Under a navigation module a laser ranger sticks out, and it needs a protective cover. This is the aircraft's lowest point apart from legs and antennas, 28 mm above flat ground, so grass and stones will scrape it. On a stone it may carry the whole aircraft, 30 N.

Datum: centre of the cover's lower face, z up toward the module.

- The module's flat underside is at z = 14, with M2 threads at (-1, ±10.2), at least 4 mm deep.
- The ranger's body, 10 x 13 mm with 2.2 mm corners, comes down to z = 1.3.
- Its two eyes, 4.6 mm across, stand at (0, ±3.2) and reach z = 0.3. Their view must stay free.
- A camera lens begins at x = -14.7.

We need 200 a year, for dry outdoor use.

Stones and scraping call for metal, and at 200 a year a milled block of 6061-T6 needs no tool of its own. Two set-ups make it: pocket, holes and outline from the open side, then the lower face.

The block is 15.5 x 27 mm and 14 mm high. Its pocket leaves 0.1 mm round the ranger and has the same 2.2 mm corners, which suit a 4 mm cutter. The face is 1 mm thick. Two 5 mm holes clear the eyes, which end 0.3 mm inside the face, so a flat stone can't touch them.

The screws sit in the solid ends. Their 4.2 mm counterbores go 6 mm deep, which hides the heads and leaves 8 mm under them, so an M2 x 12 screw reaches 4 mm into the module. About 1.5 mm of metal remains between counterbore and pocket. The lower edge has a 0.3 mm chamfer.

The part in build123d (millimetres):

```python
"""Ranger hood."""

from build123d import *

M2_CLEAR = 2.4
LEAD_IN = 0.3
MODULE_H = 37.3
CHIN_DEPTH = 23.3
CASE_WALL = 1
POCKET_R = 2.2
TURRET, TURRET_R = (15.5, 27), 2
TURRET_SCREWS, TURRET_BORE = [(-1, -10.2), (-1, 10.2)], (4.2, 6)
RANGER, RANGER_PLAY, RANGER_EYE, RANGER_EYES = (10, 13), 0.1, 5, 6.4


def ranger_room(z):
    with BuildSketch(Plane.XY.offset(z)) as sketch:
        RectangleRounded(RANGER[0] + 2 * RANGER_PLAY, RANGER[1] + 2 * RANGER_PLAY, POCKET_R)
    return sketch.sketch


TURRET_H = MODULE_H - CHIN_DEPTH

with BuildPart() as hood:
    with BuildSketch():
        RectangleRounded(*TURRET, TURRET_R)
    extrude(amount=TURRET_H)
    chamfer(hood.faces().sort_by(Axis.Z)[0].edges(), LEAD_IN)
    extrude(ranger_room(CASE_WALL), TURRET_H, mode=Mode.SUBTRACT)
    with GridLocations(0, RANGER_EYES, 1, 2):
        Hole(RANGER_EYE / 2)
    with Locations(*(Plane((x, y, 0), z_dir=(0, 0, -1)) for x, y in TURRET_SCREWS)):
        CounterBoreHole(M2_CLEAR / 2, TURRET_BORE[0] / 2, TURRET_BORE[1])

result = hood.part
```
